This closes the far end of a linear stage and steadies its screw. Datum: x outward from the base's end face, y from the centreline, z from the underside. The screw, at z 61, carries a 26 x 8 mm bearing from x -2 to 6 that must be free to move 1 mm outward; a circlip follows it, and the shaft ends at x 8.5. No finger may reach these.

The base has M5 threads at y ±34.5, z 21 and 51.5, and 4 mm dowels at y ±36.5, z 30. Two bumpers on M3 screws sit at y ±22, z 41 and together take about 3 kN in a crash. Grease nipples arrive at y 0, z 29.7 (9 mm nozzle) and y -28.2, z 72.7 (14 mm coupler). A 2 mm thick cover, flat inside at z 90 to y ±22.5 and sloping 24.3° beyond, rests here and is held down by an M3 tip at y 0, z 86.5, free lengthwise. 1,500 a year.

The bearing seat must agree with the dowels, so both are cut in one set-up, with the face that lies on the base, in 6061-T6 flat bar 15 mm thick. The plate is milled down to 11 mm, and the ledges are left standing 3 mm proud of that face, 14 mm in all.

The seat is 26.02 mm across and 7 mm deep. The bearing enters 6 mm and keeps its 1 mm of float. A 21 mm well, 9.5 mm deep, clears the circlip and leaves 1 mm beyond the shaft; it is blind, with 1.5 mm of metal left, so fingers stay out.

The crash load falls mostly on the upper two M5 screws, at 3,000 × 20 / 30.5 / 2 = 980 N each. A 10 mm and a 15 mm hole let the grease tools through, and the larger has a shallow recess for a plug's head. Two 3 mm ledges carry and centre the cover. The M3 hole under the crown is tapped, so its screw tightens in the plate and only its tip holds the cover.

The model, in CadQuery:

```python
"""Tail plate."""

import math
import cadquery as cq

PLATE_T = 11
BASE_HALF = 41
WALL_Z = 57
WALL_BEVEL = 2.5
COVER_HALF = BASE_HALF - WALL_BEVEL
TOP_Z = 92
TOP_HALF = 23
SHOULDER_Z = 85
SHOULDER_ANGLE = math.atan2(TOP_Z - SHOULDER_Z, COVER_HALF - TOP_HALF)
CROWN_R = 8
SHOULDER_R = 2
EDGE = 0.4  # broken edges and the mouths of holes
DIE_R = 0.5  # least corner of an extrusion
AXIS_Z = 61  # the screw's axis
PITCH = {3: 0.5, 4: 0.7, 5: 0.8}
TAP_DRILL = {3: 2.5, 4: 3.3, 5: 4.2}
DRILL_PAST = 3  # pitches of drilled hole under a blind thread
DOWEL_SLIP = 4.03
PORTS = [(s * 34.5, z) for s in (-1, 1) for z in (21, 51.5)]  # M5
END_DOWELS = [(s * 36.5, 30) for s in (-1, 1)]  # one in each wall
RAIL_Z = 7
COVER_T = 2
COVER_PORTS = [(s * 33.5, 82) for s in (-1, 1)]  # M3, which clamp the cover to the motor plate
CROWN_PORT = (0, 86.5)
COVER_BOSS = 3
STEP_R = 5
PLATE_LIFT = 0.5  # the stage stands on its base alone
PLATE_HOLES = {3: (3.6, 6.5, 4), 5: (5.8, 9.5, 5.5)}  # hole, counterbore and its depth
LEDGE_L, LEDGE_IN, LEDGE_Z, LEDGE_PLAY = 3, 8, 81, 0.2  # two ledges on each plate carry and centre the cover
TAIL_SEAT_D, TAIL_SEAT_DEPTH = 26.02, 7  # bearing 6000 floats 1 mm
TAIL_WELL_D, TAIL_WELL_DEPTH = 21, 9.5  # blind, so that no finger reaches the turning circlip
BLOCK_H = 28
BLOCK_Z = RAIL_Z + BLOCK_H
NIPPLE_Z = BLOCK_Z - 5.3
FLANGE_D = 48
FLANGE_T = 10
OIL_ANGLE = 22.5
OIL_WAY = cq.Vector(0, -math.cos(math.radians(OIL_ANGLE)), math.sin(math.radians(OIL_ANGLE)))
OIL_PORT = cq.Vector(FLANGE_T / 2, 0, 0) + OIL_WAY * (FLANGE_D / 2)
BUMPER_THREAD = 6.5
TAIL_BUMPERS = [(s * 22, 41) for s in (-1, 1)]
GREASE_HOLE_D = 10  # for the slim nozzle of the blocks' M4 nipples: one hole in the tail plate, one in the base's far wall
ELBOW_H = 6.5
ELBOW_AXIS = OIL_PORT + OIL_WAY * ELBOW_H
GUN_HOLE, GUN_HOLE_D = (ELBOW_AXIS.y, AXIS_Z + ELBOW_AXIS.z), 15  # for a grease gun's 14 mm coupler
BLANK_HEAD_T = 1
BLANK_RECESS_D = 18


def both_sides(half):
    """The corners (y, z, radius) of a symmetric section, from those of its +y half."""
    return half + [(-y, z, r) for y, z, r in reversed(half)]


def outline(corners):
    """A sketch of a polygon whose corners (u, v, radius) are rounded."""
    sketch = cq.Sketch().face(cq.Wire.makePolygon([(u, v, 0) for u, v, _ in corners], close=True))
    for u, v, radius in corners:
        sketch = sketch.reset().vertices(cq.selectors.NearestToPointSelector((u, v, 0))).fillet(radius)
    return sketch.reset()


def under_roof(play=0):
    """The corners inside the cover at the two ends of its +y shoulder, moved inward by play."""
    crown, boss_y = TOP_HALF - COVER_T * math.tan(SHOULDER_ANGLE / 2) - play / math.sin(SHOULDER_ANGLE), COVER_PORTS[1][0] - COVER_BOSS - play
    return [(crown, TOP_Z - COVER_T, CROWN_R - COVER_T), (boss_y, TOP_Z - COVER_T - (boss_y - crown) * math.tan(SHOULDER_ANGLE), 1)]


def plate_corners():
    return both_sides([
        (BASE_HALF, PLATE_LIFT, DIE_R), (BASE_HALF, WALL_Z - WALL_BEVEL, 1), (COVER_HALF, WALL_Z, STEP_R),
        (COVER_HALF, SHOULDER_Z, SHOULDER_R), (TOP_HALF, TOP_Z, CROWN_R),
    ])


def ledge_corners(side):
    """A ledge under the cover's roof and one of its shoulders."""
    crown, shoulder = under_roof(LEDGE_PLAY)
    return [(side * y, z, r) for y, z, r in [(LEDGE_IN, LEDGE_Z, 1), (shoulder[0], LEDGE_Z, 1), shoulder, crown, (LEDGE_IN, crown[1], 1)][::side]]


# The inner face lies at x = 0, and the outer one looks along +x.
outer = cq.Workplane("YZ", origin=(PLATE_T, 0, 0))
inner = cq.Workplane(cq.Plane((0, 0, 0), xDir=(0, -1, 0), normal=(-1, 0, 0)))  # its x is -y; all its holes are symmetric

plate = (
    cq.Workplane("YZ")
    .placeSketch(outline(plate_corners()))
    .extrude(PLATE_T)
    .faces("|X")
    .edges()
    .chamfer(EDGE)
)
for side in (-1, 1):
    plate = plate.union(cq.Workplane("YZ").placeSketch(outline(ledge_corners(side))).extrude(-LEDGE_L))

# bearing seat, with its mouth broken, and the well behind it
seat_r = TAIL_SEAT_D / 2 + 1
plate = (
    plate.copyWorkplane(inner)
    .pushPoints([(0, AXIS_Z)])
    .hole(TAIL_SEAT_D, TAIL_SEAT_DEPTH)
    .edges(cq.selectors.BoxSelector((-0.1, -seat_r, AXIS_Z - seat_r), (0.1, seat_r, AXIS_Z + seat_r), boundingbox=True))
    .chamfer(EDGE)
    .copyWorkplane(inner)
    .pushPoints([(0, AXIS_Z)])
    .hole(TAIL_WELL_D, TAIL_WELL_DEPTH)
)

# other holes from the inner face
plate = (
    plate.copyWorkplane(inner)
    .pushPoints(END_DOWELS)
    .cskHole(DOWEL_SLIP, DOWEL_SLIP + 2 * EDGE, 90)
    .copyWorkplane(inner)
    .pushPoints([(0, NIPPLE_Z)])
    .hole(GREASE_HOLE_D)
    .copyWorkplane(inner)
    .pushPoints(TAIL_BUMPERS)
    .hole(TAP_DRILL[3], BUMPER_THREAD + DRILL_PAST * PITCH[3])
    .copyWorkplane(inner)
    .pushPoints(TAIL_BUMPERS)
    .cskHole(3, 3 + 2 * EDGE, 90, BUMPER_THREAD)
)

# holes from the outer face
plate = (
    plate.copyWorkplane(outer)
    .pushPoints(PORTS)
    .cboreHole(*PLATE_HOLES[5])
    .copyWorkplane(outer)
    .pushPoints([GUN_HOLE])
    .cboreHole(GUN_HOLE_D, BLANK_RECESS_D, BLANK_HEAD_T)
    .copyWorkplane(outer)
    .pushPoints([CROWN_PORT])
    .cboreHole(3, *PLATE_HOLES[3][1:])  # tapped: the screw's head seats here, and its tip holds the cover down
)

result = plate
```
